We need the tube of a small air cylinder, 5,000 a year, for 10 bar and 15 bar proof. Positions are from mid-length.

- A sealed piston runs in a 16 mm bore. At its stops its rims stand at 11.0 mm, with a 12 mm boss beyond.
- End collars: 15.94 mm spigot from 12.4 mm outward, 1 mm O-ring at 15.3, 17.7 mm flange from 17.8 to 20.2, then a DIN 472 18 x 1 ring.
- Drawn-in rod tips end at 26.3 mm, so stay within 52 mm overall.
- Two M5 fittings, 4 mm studs, on one side.
- Two ISO 4762 M3 screws, 28 mm apart across the axis, from either end, heads sunk.
- Magnetic switches anywhere along the length, on M2.5 x 8 screws (heads 1.7 mm high) in 5 mm square nuts, 1.6 thick.

Everything, parked switch screws included, fits 35 x 35 mm.

The switch slot runs the full length, so I extrude the section in 6063-T6 and machine only ends, bore and holes. Hard anodising gives the seal a wear-resistant bore.

The section is 29 mm across flats. The M3 holes take one diagonal. The slotted rail replaces a corner on the other, which keeps parked screw heads within 31.6 mm. Under the notch the wall is thinnest at the rail's foot, 3.55 mm: 1.5 × 8 / 3.55 = 3.4 MPa mean hoop stress at proof.

Each end has an 18 mm seat, 5.4 mm deep, and a 19 x 1.1 mm ring groove. A 20-degree ramp leads the O-ring into the bore.

The ports sit 13 mm from the middle, 6 mm deep with flat floors. Their 0.5 mm floors end just inside the O-ring's line, with chamber air on both sides. A 1 mm hole at 11.6 mm enters beside the piston's boss, so it stays open at the stop.

The model, in CadQuery:

```python
"""Body."""

import math
import cadquery as cq

BORE = 16
M5, M5_PITCH, M5_DRILL = 5, 0.8, 4.2
PORT_TAP_LEAD = 1
TAP_ROOM = 1.5  # pitches of drilled hole under a tap's tip
THREAD_MOUTH = 0.2  # countersink beyond the major diameter
LEAD_IN = 0.3  # chamfer on what is put into something, and on what takes it
EDGE_BREAK = 0.15
SEAL_RAMP = 20  # degrees, on edges that a seal passes
BODY_L = 46
BODY_FLATS = 29
BODY_ROUND = 38  # over the corners
PROFILE_R = 0.4  # all corners of the extrusion
RAIL_ANGLE = 225  # the rail takes the place of one corner
NOTCH_FLOOR = 10.5  # from the axis; flat between the body's edge and the rail
RAIL_TOP = 16.8  # from the axis
RAIL_W = 9
SLOT_MOUTH = 3.2
SLOT_W, SLOT_H = 5.7, 2.5  # room for the switch nuts
SLOT_LIP = 1.5
SLOT_FLOOR = RAIL_TOP - SLOT_LIP - SLOT_H
MOUNT_PITCH = 28  # two holes on the other diagonal
MOUNT_ANGLE = RAIL_ANGLE - 90
MOUNT_D = 3.5
MOUNT_CBORE_D, MOUNT_CBORE_H = 6.5, 3.5  # for ISO 4762 M3 screws from either end
SEAT_D, SEAT_DEPTH = 18, 5.4  # for the collar's flange
BORE_RAMP = 0.5  # radial, behind the seat
RING_LAND = LEAD_IN + 1.5  # end face to ring groove: DIN 472 asks 1.5 of full bore
RING_GROOVE_D, RING_GROOVE_W = 19, 1.1  # DIN 472 for an 18 mm bore
PORT_FROM_END = 10  # two M5 x 0.8 ports in the rear face
PORT_THREAD_L = 4  # full thread, for the whole of an M5 fitting's 4 mm stud
PORT_TAP_L = PORT_THREAD_L + PORT_TAP_LEAD * M5_PITCH
PORT_DEPTH = PORT_TAP_L + TAP_ROOM * M5_PITCH  # the 0.5 floor has the chamber's air on both sides, and lies beyond the piston seal's travel
ORIFICE_D, ORIFICE_OFFSET = 1, 1.4  # from the port's floor into the chamber
PORT_Z = BODY_L / 2 - PORT_FROM_END
ORIFICE_Z = PORT_Z - ORIFICE_OFFSET
OUTWARD = (False, True, True)


def tan(degrees):
    return math.tan(math.radians(degrees))


def rail_block(start, length, width):
    """A block as long as the body, from a distance off the axis outward along the rail's direction."""
    return (
        cq.Workplane("XY")
        .transformed(rotate=(0, 0, RAIL_ANGLE))
        .center(start, 0)
        .box(length, width, BODY_L, centered=OUTWARD)
    )


def extrusion():
    """The extrusion: a square with round corners, one of them cut away for the T-slotted rail."""
    return (
        cq.Workplane("XY")
        .box(BODY_FLATS, BODY_FLATS, BODY_L)
        .intersect(cq.Workplane("XY").cylinder(BODY_L, BODY_ROUND / 2))
        .cut(rail_block(NOTCH_FLOOR, BODY_ROUND, BODY_ROUND))
        .union(rail_block(NOTCH_FLOOR, RAIL_TOP - NOTCH_FLOOR, RAIL_W))
        .cut(rail_block(SLOT_FLOOR, SLOT_H, SLOT_W))
        .cut(rail_block(SLOT_FLOOR, RAIL_TOP, SLOT_MOUTH))
        .edges("|Z")
        .fillet(PROFILE_R)
    )


end, seat = BODY_L / 2, BODY_L / 2 - SEAT_DEPTH

# bore, with a seal ramp, a collar seat and a ring groove at each end
half_bore = (
    cq.Workplane("XZ")
    .polyline([
        (0, 0),
        (BORE / 2, 0),
        (BORE / 2, seat - BORE_RAMP / tan(SEAL_RAMP)),
        (BORE / 2 + BORE_RAMP, seat),
        (SEAT_D / 2, seat),
        (SEAT_D / 2, end - RING_LAND - RING_GROOVE_W),
        (RING_GROOVE_D / 2, end - RING_LAND - RING_GROOVE_W),
        (RING_GROOVE_D / 2, end - RING_LAND),
        (SEAT_D / 2, end - RING_LAND),
        (SEAT_D / 2, end - LEAD_IN),
        (SEAT_D / 2 + LEAD_IN, end),
        (0, end),
    ])
    .close()
    .revolve(360, (0, 0), (0, 1))
)
body = extrusion().cut(half_bore.mirror("XY", union=True))

# mounting holes, counterbored at both ends
for face in (cq.Plane((0, 0, end), (1, 0, 0), (0, 0, 1)), cq.Plane((0, 0, -end), (0, 1, 0), (0, 0, -1))):
    body = (
        body.copyWorkplane(cq.Workplane(face))
        .polarArray(MOUNT_PITCH / 2, MOUNT_ANGLE, 360, 2)
        .cboreHole(MOUNT_D, MOUNT_CBORE_D, MOUNT_CBORE_H, depth=end)
        .polarArray(MOUNT_PITCH / 2, MOUNT_ANGLE, 360, 2)
        .cskHole(MOUNT_CBORE_D, MOUNT_CBORE_D + 2 * EDGE_BREAK, 90, depth=MOUNT_CBORE_H / 2)
    )

# ports and their orifices
rear = cq.Workplane("YZ", origin=(BODY_FLATS / 2, 0, 0))
body = (
    body.copyWorkplane(rear)
    .pushPoints([(0, -PORT_Z), (0, PORT_Z)])
    .hole(M5_DRILL, PORT_DEPTH)
    .pushPoints([(0, -PORT_Z), (0, PORT_Z)])
    .cskHole(M5, M5 + 2 * THREAD_MOUTH, 90, depth=PORT_TAP_L)
    .pushPoints([(0, -ORIFICE_Z), (0, ORIFICE_Z)])
    .hole(ORIFICE_D, BODY_FLATS / 2)
)

result = body
```
